When folding the blades, people steady the rotor head with a palm on top of the hub. Give them a smooth cap there, over the hub's bare edges.

The hub's top is a flat strip, 7.8 mm wide and 26 mm long, centred on the rotor's axis. To both sides of the strip the hub falls away on a 15.5 mm radius. In the middle is an M3 thread, 8 mm deep, which opens into the bore of the blade spindle. The spindle rocks slightly in there, 9 mm below the strip, and nothing may touch it.

The head turns at 1,150 rpm, so the cap mustn't upset its balance. Rain and pesticide mist. Nothing is above it. 200 a year.

A round part on the rotor's axis is balanced by its shape, so I turn the cap from 6061 bar and anodise it all over.

It is 18 mm in diameter, wider than the flat strip, to give the palm some area, and 4 mm high. The upper half is a cone down to 12 mm, so the outer rim is blunt. The palm also lies on the mouth of the screw's counterbore, in the middle of the top. A square edge there could scrape it, so the mouth has a 0.3 mm chamfer.

A 6.5 mm counterbore, 2 mm deep, takes the 1.65 mm high head of an M3 button screw, which therefore lies below the surface. Under it 2 mm of metal remains, with a 3.4 mm hole. An M3 x 8 screw then reaches 6 mm into the hub: two diameters of thread, and still 3 mm clear of the spindle.

The model, in FreeCAD:

```python
"""Head button."""

import math
import FreeCAD as App
import Part
from FreeCAD import Vector


def eased(profile):
    """A lathe profile of (r, z), in which (r, z, c) is a corner with a chamfer c."""
    points = []
    for before, p, after in zip([profile[-1], *profile], profile, [*profile[1:], profile[0]]):
        if len(p) == 2:
            points.append(p)
            continue
        for q in (before, after):
            f = p[2] / math.dist(p[:2], q[:2])
            points.append((p[0] + (q[0] - p[0]) * f, p[1] + (q[1] - p[1]) * f))
    return points


def half_section(profile):
    points = [Vector(r, 0, z) for r, z in eased(profile)]
    return Part.Face(Part.makePolygon([*points, points[0]]))


BUTTON_PROFILE = [(1.7, 0), (9, 0, 0.3), (9, 2), (6, 4), (3.25, 4, 0.3), (3.25, 2), (1.7, 2)]

button = half_section(BUTTON_PROFILE).revolve(Vector(0, 0, 0), Vector(0, 0, 1), 360)

result = button
Part.show(result)
```
